The crankcase closes the warm end of a helium refrigerator and houses its drive, in which a 72 rpm crank moves a round-ended yoke, 64 x 54 x 12 mm, and its 10 mm rods 25 mm along the pump axis. From the crossing of crank axis x and pump axis z, the cylinder flange lies at z −85 with an 86 mm register and M6 holes at x −35, y ±41 and x 35, y ±44; the motor flange lies at x 53 with an 83.9 mm spigot and M6 screws at y and z ±44; valve stems stand at x 28, y 15 and x 16, y −15. Helium enters from the motor side at 21 bar and returns past the motor at 6; warmed up, it may reach 28 bar round the crank, and a 24 bar safety valve must reach the cylinder even with both valves shut. Yearly need: 400.

Bores from six sides have to meet accurately and hold helium. At 400 a year the part is milled from a block of 6061-T6, which needs no pattern and has none of the pores through which a casting can leak.

The crank chamber is bored 84 mm, which leaves 1.5 mm round the yoke at the ends of its stroke. Its thinnest side wall is 6 mm, so 28 bar gives 2.8 N/mm² × 42 mm / 6 mm = 20 N/mm². Towards the motor the block widens to 110 mm to hold the corner screws. They carry up to 2.8 N/mm² × 7,980 mm² / 4 = 5.6 kN each, in threads 15 mm deep.

Below the chamber, 46 mm of metal takes the rod and valve bores and their cross ports. The valve bores widen from 16 to 19 mm at the lower ports, so that O-rings pass without being cut.

A 4 mm hole, leaning 22 degrees, runs from the cylinder to the safety valve and bypasses both valves. Notches over the rear foot bolts give room for a spanner.

CAD program (CadQuery, mm):

```python
"""Crankcase."""

from math import cos, radians, sin
import cadquery as cq

M4 = (4, 0.7)
M5 = (5, 0.8)
M6 = (6, 1)
M8F = (8, 1)
M12F = (12, 1)
M18F = (18, 1)
M20F = (20, 1)
NPT = (10.3, 0.941)
NPT_DRILL = 8.7
CLEAR_6 = 6.6
SINK_6 = 11
BASE_Z = 420
HEAD_T = 15
SLIP = 0.1  # play of the spigot in the cylinder flange
BOSS_DEPTH = 3
BOSS_LEAD = 0.6
AXIS_Z, BLOCK, FRONT_W, FRONT_X, STEP_X, BACK_X, LEDGE_X, LEDGE_Z = 520, 110, 96, -26, 20, 53, -43, -34
FOOT_D, FOOT_Z, SPIGOT_D, SPIGOT_H = 130, BASE_Z + HEAD_T - AXIS_Z, 86, 3
DECK_Z = FOOT_Z - SPIGOT_H
NOTCH_X, NOTCH_Y, NOTCH_Z, NOTCH_R, FOOT_SINK, STEP_R = 23, 35, FOOT_Z + 8, 3, 7, 2
FOOT_BOLTS = [(x, side * y) for x, y in ((-35, 41), (35, 44)) for side in (-1, 1)]
CHAMBER_D, CHAMBER_X = 84, -12
COVER_BORE = 44
COVER_PCD = 56
COVER_MOUTH = 1
TOWER_D = 25
TOWER_SINK = 2.5
TOWER_MOUTH = 21.5
SIDE_PLUG_X, SAFETY_X, SAFETY_Z, SAFETY_SPOT = 3, 32, -29, (22, 1)
SAFETY_END, SAFETY_BORE, SAFETY_LEAN = 37, 4, 22  # drilling from the cylinder to the safety valve
SAFETY_L = (SAFETY_Z - DECK_Z) / cos(radians(SAFETY_LEAN))
GROOVE_D, GROOVE_W, GROOVE_H = 94, 3.4, 1.9  # face grooves for 2.5 cord
TAP_SHORT = 9
TAP_LONG = 15
COVER_TAP = 8
PORT_TAP = 10
SUPPLY_TAP = 12.5
BUSH_D = 15
BUSH_L = 20
BUSH_U = 23
ROD_MOUTH = 0.7  # lead-in of the rod seal's bore, which is also the gland's seat
GUIDES = [(-28, 0), (28, 0)]
GUIDE_SEAT = 8
GUIDE_SINK = 8
VALVE_Y = 15
VALVES = INLET_AT, EXHAUST_AT = [(28, VALVE_Y), (16, -VALVE_Y)]
RISER_D, RISERS = 6.5, [(13, VALVE_Y), (SAFETY_X, -VALVE_Y)]  # from the warm space up to the inlet and exhaust ports
TAP_U = 8
CORE_U = 10
LOW_PORT_U = 17
SHOULDER_U = 27
HIGH_PORT_U = 31
GALLERY_U = 36
VALVE_BORE = 16
GALLERY_D = 14
VALVE_NECK = 11
PORT_D = 6
UNDERCUT_D = 19
UNDERCUT_W = 6.5
VALVE_MOUTHS = [(VALVES, VALVE_BORE, CORE_U, 0.4), ([INLET_AT], VALVE_NECK, GALLERY_U, 0.7), ([(0, 0)], BUSH_D, CORE_U, ROD_MOUTH)]  # lead-ins for the O-rings
CORNER = 44
PAD_PITCH = 30
PORT_Z = DECK_Z + LOW_PORT_U


def tap_drill(thread):
    return NPT_DRILL if thread == NPT else round(thread[0] - thread[1], 1)


def polar(r, angle):
    return r * cos(radians(angle)), r * sin(radians(angle))


def circle_of(pcd, n, start=0):
    return [polar(pcd / 2, start + 360 * k / n) for k in range(n)]


COVER_BOLTS = circle_of(COVER_PCD, 4, 45)
PAD_BOLTS = circle_of(PAD_PITCH, 2)
CORNER_BOLTS = [(y, z) for y in (-CORNER, CORNER) for z in (-CORNER, CORNER)]
SUPPLY_BOLTS = [(VALVE_Y + y, PORT_Z) for y, _ in PAD_BOLTS]
CROSS_PORTS = [(VALVE_Y, DECK_Z + HIGH_PORT_U), (-VALVE_Y, PORT_Z)]
PORTS = [((VALVE_Y, PORT_Z), INLET_AT[0]), (CROSS_PORTS[0], RISERS[0][0] - 4), (CROSS_PORTS[1], EXHAUST_AT[0])]  # with the x where each ends


def holes(body, face, places, z, *steps):
    """Round steps upward from z, each given as (diameter, height where it ends)."""
    for d, end in steps:
        body = body.cut(face.workplane(offset=z).pushPoints(places).circle(d / 2).extrude(end - z))
        z = end
    return body


def tapped(body, face, places, z, thread, depth):
    """Blind tapped holes down from z, drilled three pitches deeper."""
    d, pitch = thread
    return holes(body, face, places, z - depth - 3 * pitch, (tap_drill(thread), z - depth), (d, z))


def lead_in(body, face, places, d, z, size):
    cone = cq.Solid.makeCone(d / 2 + size, d / 2, size)
    return body.cut(face.workplane(offset=z).pushPoints(places).eachpoint(lambda loc: cone.moved(loc), True))


def groove(body, face, inner, outer, depth):
    return body.cut(face.circle(outer / 2).circle(inner / 2).extrude(depth))


half = BLOCK / 2
base = cq.Workplane("XY")
foot = cq.Workplane("XY", origin=(0, 0, FOOT_Z))
deck = cq.Workplane("XY", origin=(0, 0, DECK_Z))
back = cq.Workplane("YZ", origin=(BACK_X, 0, 0))
front = cq.Workplane(cq.Plane((FRONT_X, 0, 0), (0, 1, 0), (-1, 0, 0)))

body = (
    deck.circle((SPIGOT_D - SLIP) / 2).extrude(SPIGOT_H)
    .union(foot.circle(FOOT_D / 2).extrude(-half - FOOT_Z))
    .cut(back.rect(2 * FOOT_D, 2 * FOOT_D).extrude(FOOT_D))
)
for x, end, width, top in (LEDGE_X, FRONT_X, FRONT_W, LEDGE_Z), (FRONT_X, STEP_X, FRONT_W, half), (STEP_X, BACK_X, BLOCK, half):
    body = body.union(
        cq.Workplane("XY", origin=((x + end) / 2, 0, -half)).box(end - x, width, top + half, centered=(True, True, False))
    )
body = (
    body.edges("|Y")
    .edges(cq.selectors.BoxSelector((STEP_X - 1, -half - 5, -half - 1), (STEP_X + 1, half + 5, -half + 1)))
    .fillet(STEP_R)  # cutter radius at the foot of the step
)

# spanner room over the rear bolts
for side in (-1, 1):
    body = body.cut(
        cq.Workplane("YZ", origin=(NOTCH_X, side * (NOTCH_Y + half / 2), (NOTCH_Z - half) / 2))
        .rect(half, -half - NOTCH_Z)
        .extrude(half)
        .edges("|X")
        .fillet(NOTCH_R)
    )
body = holes(body, base, FOOT_BOLTS[:2], FOOT_Z, (CLEAR_6, LEDGE_Z - FOOT_SINK), (SINK_6, LEDGE_Z))
body = holes(body, base, FOOT_BOLTS[2:], FOOT_Z, (CLEAR_6, NOTCH_Z))
body = groove(body, foot, SPIGOT_D - SLIP, SPIGOT_D + 2 * GROOVE_W, GROOVE_H)

# rod and valve bores
body = holes(body, deck, [(0, 0), *VALVES], 0, (M18F[0], TAP_U), (tap_drill(M18F), CORE_U))
body = holes(body, deck, [(0, 0)], 0, (BUSH_D, BUSH_U + BUSH_L), (VALVE_NECK, half))
body = holes(body, deck, [INLET_AT], 0, (VALVE_BORE, SHOULDER_U), (GALLERY_D, GALLERY_U), (VALVE_NECK, half))
body = holes(body, deck, [EXHAUST_AT], 0, (VALVE_BORE, SHOULDER_U), (GALLERY_D, half))
body = holes(body, deck, VALVES, LOW_PORT_U - UNDERCUT_W / 2, (UNDERCUT_D, LOW_PORT_U + UNDERCUT_W / 2))  # O-rings pass the ports here; the edges are blended by hand
for at, port in zip(RISERS, (HIGH_PORT_U, LOW_PORT_U)):
    body = holes(body, deck, [at], 0, (RISER_D, port))
lean = radians(SAFETY_LEAN)
leaning = cq.Workplane(cq.Plane((*RISERS[1], DECK_Z), (1, 0, 0), (0, -sin(lean), cos(lean))))
body = holes(body, leaning, [(0, 0)], 0, (SAFETY_BORE, SAFETY_L))
for places, d, u, size in VALVE_MOUTHS:
    body = lead_in(body, deck, places, d, u, size)

# motor face
body = holes(body, back, [(0, 0)], CHAMBER_X - BACK_X, (CHAMBER_D, 0))
body = holes(body, back, GUIDES, CHAMBER_X - BACK_X - GUIDE_SINK, (GUIDE_SEAT, 0))
body = groove(body, back, GROOVE_D, GROOVE_D + 2 * GROOVE_W, -GROOVE_H)
body = tapped(body, back, CORNER_BOLTS, 0, M6, TAP_LONG)
body = tapped(body, back, SUPPLY_BOLTS, 0, M5, SUPPLY_TAP)
body = tapped(body, back, CROSS_PORTS, 0, M8F, PORT_TAP)
for at, end in PORTS:
    body = holes(body, back, [at], end - BACK_X, (PORT_D, 0))

# front cover
body = holes(body, front, [(0, 0)], FRONT_X - CHAMBER_X, (COVER_BORE, 0))
body = tapped(body, front, COVER_BOLTS, 0, M4, COVER_TAP)
body = lead_in(body, cq.Workplane("YZ", origin=(FRONT_X, 0, 0)), [(0, 0)], COVER_BORE, 0, COVER_MOUTH)

# tower seat
seat = half - TOWER_SINK
body = body.cut(
    cq.Workplane("XZ")
    .polyline([
        (0, 0),
        (M20F[0] / 2, 0),
        (M20F[0] / 2, seat - BOSS_DEPTH),
        (TOWER_MOUTH / 2, seat - BOSS_DEPTH),
        (TOWER_MOUTH / 2, seat - BOSS_LEAD),
        (TOWER_MOUTH / 2 + BOSS_LEAD, seat),
        (TOWER_D / 2, seat),
        (TOWER_D / 2, half),
        (0, half),
    ])
    .close()
    .revolve(360, (0, 0), (0, 1))
)

body = holes(body, cq.Workplane("XZ", origin=(SIDE_PLUG_X, 0, 0)), [(0, 0)], 0, (M12F[0], half))
for plane, end in ("XZ", SAFETY_END), ("ZX", 0):  # only the charging port opens into the crank chamber
    side = cq.Workplane(plane, origin=(SAFETY_X, 0, SAFETY_Z))
    body = holes(body, side, [(0, 0)], end, (PORT_D, half - SAFETY_SPOT[1]), (SAFETY_SPOT[0], half))
    body = tapped(body, side, [(0, 0)], half - SAFETY_SPOT[1], NPT, TAP_SHORT)

result = body
```
